- Two 6002 ball bearings (15 x 32 x 9) and their spacers sit in one bored seat of a microtome's bearing block. This part keeps their outer rings tight in the seat.
- Datum: the outer face of the outer bearing, which stands 0.4 mm proud of the block.
- Block: four M4 threads on a 44 mm circle, at 45° to the upright.
- The inner ring, 20.4 mm outside, and a 20 mm spacer turn with the shaft and must run free.
- A pulley turns in front: its 30 mm hub begins 4 mm from the datum, its 90 mm flange 5 mm.
- Axial load: a hand's outward pull on the wheel, 50 N.
- Dry, indoors. 300 a year.

This is a flat ring, so I cut it by laser from 3.04 mm steel sheet, countersink it in a jig and zinc plate it. A turned cap would do nothing more.

The 27 mm bore laps 2.5 mm over the 32 mm outer rings and stays 3.3 mm clear of the inner ring. Because the bearing stands 0.4 mm proud, the ring touches it before it touches the block, so the screws clamp the bearings and not just the casting.

Thickness is set by the pulley. The cap ends 3.04 mm from the datum, about 1 mm short of the hub. An M4 cap head would stand 4 mm higher and hit the flange, so the screws are countersunk flush. The outside diameter of 58 mm leaves 2.5 mm of metal beyond the countersinks.

CAD program (build123d, mm):

```python
"""Bearing cap."""

from functools import cache
from math import cos, radians, sin
from build123d import *

DOWN = (0, 0, -1)
CUT = Mode.SUBTRACT
CLEAR = {3: 3.4, 4: 4.5, 5: 5.5, 6: 6.6}  # ISO 273 medium
MEDIUM = 3.04
CAP_CIRCLE = 22


def polar(radius, angle, centre=(0, 0)):
    return centre[0] + radius * cos(radians(angle)), centre[1] + radius * sin(radians(angle))


def circle_of(radius, count=4, start=45):
    return [polar(radius, start + k * 360 / count) for k in range(count)]


def level(points, z):
    return [(x, y, z) for x, y in points]


def rod(places, way, d, length, mode=Mode.ADD):
    add([Solid.make_cylinder(d / 2, length, Plane(p, z_dir=way)) for p in places], mode=mode)


def drill(places, way, d, depth):
    rod(places, way, d, depth, CUT)


def countersink(places, way, d, depth, head=2.24):
    drill(places, way, CLEAR[d], depth)
    add([Solid.make_cone(head * d / 2, 0, head * d / 2, Plane(p, z_dir=way)) for p in places], mode=CUT)


def outline(corners, plane=Plane.XY):
    """A face through corners (u, v) or (u, v, fillet); a lone number between two is the radius of an arc."""
    with BuildSketch(plane) as sketch:
        with BuildLine():
            here, radius = corners[0], 0
            for corner in [*corners[1:], corners[0]]:
                if not isinstance(corner, tuple):
                    radius = corner
                    continue
                RadiusArc(here[:2], corner[:2], radius) if radius else Line(here[:2], corner[:2])
                here, radius = corner, 0
        make_face()
        for corner in corners:
            if isinstance(corner, tuple) and len(corner) == 3:
                fillet(sketch.vertices().sort_by_distance((*corner[:2], 0))[0], corner[2])
    return sketch.sketch


def turn(corners, mode=Mode.ADD):
    """A half section (radius, z), revolved about z."""
    revolve(outline(corners, Plane.XZ), Axis.Z, mode=mode)


@cache
def ring(bore, outside, length):
    with BuildPart() as part:
        turn([(bore / 2, 0), (outside / 2, 0), (outside / 2, length), (bore / 2, length)])
    return part.part


with BuildPart() as cap:
    add(ring(27, 58, MEDIUM))
    countersink(level(circle_of(CAP_CIRCLE), MEDIUM), DOWN, 4, MEDIUM)

result = cap.part
```
